Where a hanging stand swivels under a ceiling carriage, the carriage's plastic cover has a 284 mm hole round the stand's 270 mm hub, and this ring must screen that gap from below against splashes, dust and fingers. It turns with the stand and rests on a machined shoulder, 270 to 320 mm in diameter, whose face lies 12 mm below the cover's flat underside; that underside is free out to a radius of 400 mm. The ring bears no load beyond a wiping hand, is cleaned with disinfectant, and 150 are made a year.

Only a flat ring fits between shoulder and cover, so it is laser-cut from 8 mm 6061 plate and powder coated. That leaves 4 mm under the cover for a part that turns.

The bore is 271 mm, 0.5 mm clear of the hub all round, and the hub centres it until the screws are in. The outside is 470 mm, so the ring laps the cover's hole by 93 mm. Splashes and dust would have to find their way along a gap 4 mm high and 93 mm long.

Four M5 button screws sit on a 295 mm circle, in the middle of the 25 mm wide shoulder. Their heads are 2.75 mm high and pass 1.25 mm under the cover. They pass through four 5.5 mm holes, 90° apart; without these the ring couldn't be fastened to the shoulder, and only friction under its own weight would make it turn with the stand, until a wiping hand shifted it. The wide rim stands free beyond the shoulder, and 8 mm keeps it stiff when somebody leans a cloth on it.

The model, in CadQuery:

```python
"""Swivel collar."""

import cadquery as cq

HUB_D = 270
COLLAR_D, COLLAR_T = 470, 8
SCREW_CIRCLE_D, SCREW_HOLE_D = 295, 5.5  # four M5 screws, in the middle of the shoulder

result = (
    cq.Workplane("XY")
    .circle(COLLAR_D / 2)
    .circle(HUB_D / 2 + 0.5)
    .extrude(COLLAR_T)
    .cut(
        cq.Workplane("XY")
        .polarArray(SCREW_CIRCLE_D / 2, 45, 360, 4)  # over the threads in the shoulder
        .circle(SCREW_HOLE_D / 2)
        .extrude(COLLAR_T)
    )
)
```
